A palletiser's hoist has two gearmotors, each on a bracket bolted to the face of a post. The drive chain, a loop of 54 pitches of 25.4 mm, runs from the bracket to a shaft in the post, 14° off horizontal, and stretches with wear. Design the packing piece that moves the bracket away from the post.

Four M12 bolts hold each bracket: two rows 370 mm apart in height, with 130 mm between the bolts in a row. One piece serves one row. A fitter must be able to add it with the bolts only slackened and the gearmotor still hanging. One step may take up no more than 0.5% of the chain's length. At peak torque the chain pulls the bracket toward the post with 16 kN. The hall is dry. We need 48 a year.

The piece has to pass two bolts that stay in place, so it has open slots rather than holes. Both slots are 13.5 mm wide, 130 mm apart, and run from the lower edge to the middle. The shim drops over the slackened bolts from above.

Thickness sets the step. Sheet of 3.04 mm moves the shafts apart by 3.04 × cos 14° = 2.95 mm. Both strands lengthen, so it takes up 5.9 mm of a 1,372 mm loop, or 0.43%.

The outline is 180 × 50 mm. That leaves 18 mm of metal above each slot, so the shim stays in one piece for handling. Two shims share the 16 kN over 8,180 mm² each, about 1 MPa, so mild steel S235 is ample. It is laser-cut flat, with no folding or machining, and zinc-plated because more paint between clamped faces would creep and loosen the bolts.

The model, in build123d:

```python
"""Motor shim."""

from build123d import *

T3 = 3.04
CLEAR = {5: 5.5, 6: 6.6, 8: 9, 10: 11, 12: 13.5, 14: 15.5, 16: 17.5, 20: 22}
MOTOR_BASE_BOLTS = (65, 185)
MOTOR_SHIM = (180, 50)

with BuildPart() as p:
    with BuildSketch():
        Rectangle(*MOTOR_SHIM)
        with Locations((0, -MOTOR_SHIM[1] / 2)), GridLocations(2 * MOTOR_BASE_BOLTS[0], 0, 2, 1):
            SlotCenterToCenter(MOTOR_SHIM[1], CLEAR[12], rotation=90, mode=Mode.SUBTRACT)
    extrude(amount=T3 / 2, both=True)

result = p.part
```
